This is the half of a hollow toy wheel that carries it on its axle. Positions are along the axle, from the toy's middle.

The body's flat flank lies at x = 30.5. A loose nylon washer, 10 across and 1.0 thick, runs between it and the wheel. The axle is a steel stub of 5.0 diameter, knurled from x = 33. Its end must come to rest at x = 43.0, because that sets the wheel's end play.

The outer half has its widest diameter, 80, at its edge, which meets this half at the seam at x = 41.5 once the two are welded. Inside that it offers a step of 38.95 radius, 1.7 deep. Before welding its edge stands at x = 41.75 and the step's floor at x = 43.45; the weld must let it down by 0.25 to shut the seam.

Loads: 70 N pulling the wheel off, 50 N upward at the rim from a paw on the toy, and a 0.8 m fall. No axle end may show. Rinsed in warm water; 200,000 a year.

The hub's bore is blind, with its floor at x = 43.0. Pressing the axle home sets the end play without a gauge, and no axle end shows. The bore is 0.06 tight, with a lead-in of 3.5, and the knurl bites into it. Whether the grip still holds 70 N after many warm rinses is to be tested.

A ring on the hub's face, 11 across, meets the washer at x = 31.7. It stands 0.2 proud of the web and keeps a tilted wheel off the flank.

Six ribs tie hub, web and sidewall together, so that a blow on the rim doesn't land on the 1.5 wall alone. At the seam a ring 1.6 high fits the outer half's step and carries an energy director 0.6 x 0.35 for ultrasonic welding.

ABS welds well and grips the knurl. The piece is injection moulded along the axle.

CAD program (CadQuery, mm):

```python
"""Inner wheel shell."""

import math
import cadquery as cq

DRAFT = 0.75
SLOPE = math.tan(math.radians(DRAFT))
GAP = 0.1  # between mouldings that nest
RUN = 0.3  # between mouldings that pass each other
RIB = 1.3
WHEEL_R, WHEEL_WALL = 40.0, 1.5
WEB_X = 31.9
SEAM_X = 41.5
SIDEWALL = [(WEB_X, 21.0), (33.0, 28.5), (35.5, 34.6), (38.3, 38.4), (SEAM_X, WHEEL_R)]  # (x, radius)
SIDEWALL_IN = [(WEB_X + WHEEL_WALL, 20.8), (34.5, 28.1), (36.8, 33.8), (39.3, 37.0), (SEAM_X, 37.8)]
STEP_R, STEP_H = 38.95, 1.6  # the welded step joint
DIRECTOR_W, DIRECTOR_H = 0.6, 0.35  # energy director on the step
HUB_R, HUB_END, HUB_GRIP, HUB_LEAD = 4.5, 45.0, 0.06, 3.5
HUB_FACE, HUB_RING_R = 31.7, 5.5  # a raised ring keeps the wheel off the flank at its worst camber
WHEEL_RIBS = 6
AXLE_D = 5.0
AXLE_END = 43.0


def turned(points):
    return cq.Workplane("XY").polyline(points).close().revolve(360, (0, 0, 0), (1, 0, 0))


def inner_half(sidewall):
    return (
        cq.Workplane("XY")
        .spline(sidewall, tangents=[(0.12, 1), (1, 4 * SLOPE)])
        .lineTo(SEAM_X, 0)
        .lineTo(sidewall[0][0], 0)
        .close()
        .revolve(360, (0, 0, 0), (1, 0, 0))
    )


floor = WEB_X + WHEEL_WALL

# each bar runs right across the wheel and makes two opposite ribs
rib_top = SEAM_X - 1
top = RIB / 2 - GAP
root = top + (rib_top - WEB_X) * SLOPE
bar = (
    cq.Workplane("XZ")
    .polyline([(WEB_X, -root), (rib_top, -top), (rib_top, top), (WEB_X, root)])
    .close()
    .extrude(WHEEL_R, both=True)
)
ribs = bar
for i in range(1, WHEEL_RIBS // 2):
    ribs = ribs.union(bar.rotate((0, 0, 0), (1, 0, 0), i * 360 / WHEEL_RIBS))
ribs = ribs.intersect(inner_half([(x - 0.5, r + 0.5) for x, r in SIDEWALL_IN[:-1]] + [(SEAM_X, STEP_R)]))

# hub, and the step with its energy director
hub = turned([
    (HUB_FACE, 0),
    (HUB_END, 0),
    (HUB_END, HUB_R),
    (floor, HUB_R + (HUB_END - floor) * SLOPE),
    (WEB_X, HUB_RING_R + RUN),
    (HUB_FACE, HUB_RING_R),
])
step, rim, land = STEP_R - GAP / 2, SIDEWALL_IN[-1][1], SEAM_X + STEP_H
middle, crest = (rim + step - GAP) / 2, land + DIRECTOR_H
director = [
    (land, middle - DIRECTOR_W / 2),
    (crest, middle - GAP / 2),
    (crest, middle + GAP / 2),
    (land, middle + DIRECTOR_W / 2),
]
joint = turned([(SEAM_X, rim), (land, rim), *director, (land, step - GAP), (SEAM_X, step)])

bore = (AXLE_D - HUB_GRIP) / 2
axle_hole = turned([
    (HUB_FACE, 0),
    (AXLE_END, 0),
    (AXLE_END, bore),
    (HUB_FACE + HUB_LEAD, bore),
    (HUB_FACE + 0.5, AXLE_D / 2),
    (HUB_FACE, bore + 0.4),
])

result = (
    inner_half(SIDEWALL)
    .cut(inner_half(SIDEWALL_IN))
    .union(ribs)
    .union(hub)
    .union(joint)
    .cut(axle_hole)
)
```
